Two of these gears per machine, 2,400 a year, stand in the food zone of a rice sheet machine. Each drives an acetal gear on a roller unit that the cook lifts out for washing and pushes back into mesh.

Measure from the wall's face into the food zone.
- Shaft: 8 mm, ending at 15, with a flat 2.5 mm from its centre from 5.5 to the end. A clip in its groove has its near face at 13.1.
- A lip seal on the shaft fills 1.9 to 5.1 and is up to 15.2 mm across.
- Mating gear: 17 teeth, module 1.5, 20°, from 3 to 13, axis 25.5 mm away.

Torque is limited to 3 N m; speeds are 21 and 43 rpm. No grease is allowed here. Rice starch, vinegar and hot water are normal. The acetal must not be worn away by its partner.

With the axes 25.5 mm apart, both gears have 17 teeth. Without grease in a wet place, stainless 304 against acetal is a sound pair, provided the steel is smooth. So the hobbed teeth are tumbled, since tool marks would file the acetal.

The gear is 10 mm wide, as its partner is, to spread the 3/0.01275 = 235 N of tooth force over the whole plastic tooth.

That width reaches over the lip seal. A recess, 17 mm across and 2.6 mm deep, makes room for it and still leaves 2.4 mm of steel below the tooth roots.

The bore has a flat that takes the torque over the remaining 7.4 mm. Where the shaft's flat ends, at 5.5, it also stops the gear; the clip holds the other side. Each has 0.1 mm of play, which gives the clip room to go in. The bore is 0.06 mm wider than the shaft, and its flat clears the shaft's by 0.04 mm, so the gear slides on by hand.

The part in CadQuery (millimetres):

```python
"""Feed pinion. Its recess reaches over the shaft's lip seal.

z = 0 is the face at the clip, 13 mm from the wall, and z runs toward the wall.
"""

from math import acos, cos, degrees, pi, radians, sin, sqrt, tan
import cadquery as cq


def toward(p, length, angle):
    return p[0] + length * cos(radians(angle)), p[1] + length * sin(radians(angle))


def rise(angle):
    return tan(radians(angle))


SHEET = 2
SHIM, END_FLOAT = 0.3, 0.4
ARM_IN = 5 + SHIM
SHORT_POST = 12
ARM_OUT = ARM_IN + SHORT_POST
BEARING_FLANGE = 1.1
SHAFT_D = 8
END_FLAT = 2.5
SHOULDER = BEARING_FLANGE + END_FLOAT / 2
SEAT_FROM, SEAT_TO = ARM_IN + SHEET + SHOULDER, ARM_OUT - SHOULDER
GEAR_W = round(SEAT_TO - SEAT_FROM, 1)  # 7.4, the bore's length up to the recess
FEED_W = 10
SEAL_RECESS = 17
BACKLASH = 0.1
FEED = 17
FEED_MODULE = 1.5


def flatted(d, flat):
    """A round hole with a flat toward +x."""
    h = sqrt((d / 2) ** 2 - flat**2)
    return cq.Workplane("XY").moveTo(flat, h).threePointArc((-d / 2, 0), (flat, -h)).close()


def teeth(module, count, phase=0):
    """Involute teeth of 20 degrees, with the first at phase."""
    pitch = module * count / 2
    base, root, tip = pitch * cos(radians(20)), pitch - 1.25 * module, pitch + module
    low = max(base, root)

    def half(r):
        a = acos(min(base / r, 1))
        return degrees((pi * module / 2 - BACKLASH) / (2 * pitch) + rise(20) - radians(20) - tan(a) + a)

    outline = cq.Workplane("XY")
    for k in range(count):
        mid = phase + 360 * k / count
        at = lambda r, way: toward((0, 0), r, mid + way * half(r))
        start = at(root, -1)
        outline = outline.lineTo(*start) if k else outline.moveTo(*start)
        if root < low:
            outline = outline.lineTo(*at(low, -1))
        outline = (
            outline.threePointArc(at((2 * low + tip) / 3, -1), at(tip, -1))
            .lineTo(*at(tip, 1))
            .threePointArc(at((2 * low + tip) / 3, 1), at(low, 1))
        )
        if root < low:
            outline = outline.lineTo(*at(root, 1))
    return outline.close()


FEED_PINION_BORE = (SHAFT_D + 0.06, END_FLAT + 0.04)

result = (
    teeth(FEED_MODULE, FEED)
    .extrude(FEED_W)
    .cut(flatted(*FEED_PINION_BORE).extrude(FEED_W))
    .cut(cq.Workplane("XY").workplane(offset=GEAR_W).circle(SEAL_RECESS / 2).extrude(FEED_W - GEAR_W))
)
```
